This is the upper of two frame plates of a folding drone, 60 a year. From its centre, with x to the side, four boom pivots take M4 screws at (±40, ±40) mm. Each boom swings 45°, from parallel to x out to the diagonal, and 3 mm shoulder screws 30 and 60 mm from its pivot must guide it and stop it at both ends. A boom lifts with 42 N, 386 mm from its pivot.

M3 screws join the plate to the frame at (0, ±115), (±60, 0), (±120, 0) and (±180, 0). On top it carries a circuit board at (±34, ±18), deck posts at (±45, 0) and (0, ±45), and an antenna bracket at (±11.5, −112), all M3. Eight pairs of 3 mm leads come up near (±41, ±76), and a key must reach screws below at (±49, ±76). Customers strap small boxes to the sides with 20 mm straps. We can't cut carbon.

Everything here is flat, so one sheet, drilled and routed in a single set-up, does it. Phenolic laminate cuts cleanly, is light and insulates under the circuit board. I take 3 mm, because each boom brings 42 N × 386 mm = 16 N m into the frame.

Four horns reach out along the diagonals to back the open booms, and two wings, 80 mm wide, cover the outer frame screws. Curved slots 3.3 mm wide, at radii of 30 and 60 mm about each pivot, guide the shoulder screws; their ends are the stops, so no separate stop is needed.

The leads pass through four D-shaped windows, 24 mm across. Their round side reaches x = 53, so a key also gets to the screws at 49. Each wing has ten slots, 28 × 3.5 mm at 16.5 mm pitch, so a 20 mm strap fits boxes of different lengths. Screw holes are 3.2 mm for M3 and 4.2 mm for M4. Some of the other round holes pass further leads, and the smallest are spare fixings.

CAD program (build123d, mm):

```python
"""Top plate."""

from build123d import *

CLEAR_M3 = 3.2
CLEAR_M4 = 4.2
FRAME_T = 3  # the two frame plates carry lift and landing; 2 would do in carbon
NOSE_Y, SHOULDER, HORN, HORN_FLAT = 121, (30, 112), 112, 10
WING_X, WING_Y, WING_EAR, WING_TAB = 181.5, 40, 184, 185.5
STRAP_SLOT, STRAP_SLOT_X, STRAP_SLOT_Y, STRAP_SLOT_PITCH, STRAP_SLOTS = (3.5, 28), 106, 20, 16.5, 5
WING_SCREWS, END_POST_Y = (60, 120, 180), 115  # the innermost screw lies under the deck
WINDOW, WINDOW_D = (41, 76), 24
LEAD_HOLE, LEAD_HOLE_D = (66, 27), 18
CORNER_HOLE, CORNER_HOLE_D = (67, 83.5), 13.5
SIGNAL_HOLE, SIGNAL_HOLE_D = (14, 75), 15
CENTRE_HOLE_D = 30
SPARE_D, SPARE_BOTH = 2.5, [(72, 95.5), (86, 95.5)]
SPARE_TOP = [(37, 95), (23, 95), (0, 66), (84, 35), (83.5, 20), (85.5, 10), (87.5, 0), (150, 0)]
PIVOT, FOLD = 40, 45
GUIDES, GUIDE_SLOT = (30, 60), 3.3
DECK_POST_R = 45
ARM_SCREW = (11.5, 112)
BOARD_HOLE = (34, 18)


def quartered(*points):
    """The points with their mirror images in x and y."""
    return sorted({(sx * x, sy * y) for x, y in points for sx in (1, -1) for sy in (1, -1)})


def frame_outline(wing, slot_widths):
    """Outline of a frame plate: nose, four horns, and the wing's corners from its root outward. Both plates have the fold slots and these holes."""
    root = wing[0]
    with BuildSketch() as outline:
        with BuildLine():
            nose = TangentArc((0, NOSE_Y), SHOULDER, tangent=(1, 0))
            bay = TangentArc(SHOULDER, (HORN - HORN_FLAT, HORN), tangent=nose % 1)
            tip = Line(bay @ 1, (HORN, HORN - HORN_FLAT))
            flank = ThreePointArc(tip @ 1, (104.7, 78), (105, root[1] + 15))
            TangentArc(root, flank @ 1, tangent=(-1, 0))
            Polyline(*wing, (0, 0), (0, NOSE_Y))
        make_face()
        for radius, width in zip(GUIDES, slot_widths):
            with BuildLine(mode=Mode.PRIVATE) as path:
                CenterArc((PIVOT, PIVOT), radius, 0, FOLD)
            SlotArc(path.edges()[0], width, mode=Mode.SUBTRACT)
        for place, d in ((LEAD_HOLE, LEAD_HOLE_D), (CORNER_HOLE, CORNER_HOLE_D), ((PIVOT, PIVOT), CLEAR_M4), *((p, SPARE_D) for p in SPARE_BOTH)):
            with Locations(place):
                Circle(d / 2, mode=Mode.SUBTRACT)
        mirror(about=Plane.YZ)
        mirror(about=Plane.XZ)
        Circle(CENTRE_HOLE_D / 2, mode=Mode.SUBTRACT)
        with Locations(*FRAME_SCREWS):
            Circle(CLEAR_M3 / 2, mode=Mode.SUBTRACT)
    return outline.sketch


END_POSTS = quartered((0, END_POST_Y))
FRAME_SCREWS = END_POSTS + quartered(*((x, 0) for x in WING_SCREWS))
DECK_POSTS = quartered((DECK_POST_R, 0), (0, DECK_POST_R))
ARM_BOLTS = [(side * ARM_SCREW[0], -ARM_SCREW[1]) for side in (1, -1)]


def lead_window():
    """The D-shaped opening for the speed controllers' leads."""
    r = WINDOW_D / 2
    with BuildSketch(mode=Mode.PRIVATE) as window:
        with BuildLine():
            FilletPolyline((0, r), (-r, r), (-r, -r), (0, -r), radius=2)
            ThreePointArc((0, -r), (r, 0), (0, r))
        make_face()
    return window.sketch


outline = frame_outline([(119, WING_Y), (WING_EAR, WING_Y), (WING_EAR, 37), (WING_X, 33), (WING_X, 8), (WING_TAB, 4), (WING_TAB, 0)], (GUIDE_SLOT, GUIDE_SLOT))
window = lead_window()
with BuildPart() as plate:
    extrude(outline, FRAME_T)
    with BuildSketch():
        with Locations(*quartered(*((STRAP_SLOT_X + k * STRAP_SLOT_PITCH, STRAP_SLOT_Y) for k in range(STRAP_SLOTS)))):
            RectangleRounded(*STRAP_SLOT, 1.3)
        for x, y in quartered(WINDOW):
            with Locations(Location((x, y), 0 if x > 0 else 180)):
                add(window)
    extrude(amount=FRAME_T, mode=Mode.SUBTRACT)
    for places, d in ((quartered(SIGNAL_HOLE), SIGNAL_HOLE_D), (quartered(*SPARE_TOP), SPARE_D), (DECK_POSTS + ARM_BOLTS + quartered(BOARD_HOLE), CLEAR_M3)):
        with Locations(*places):
            Hole(d / 2)

result = plate.part
```
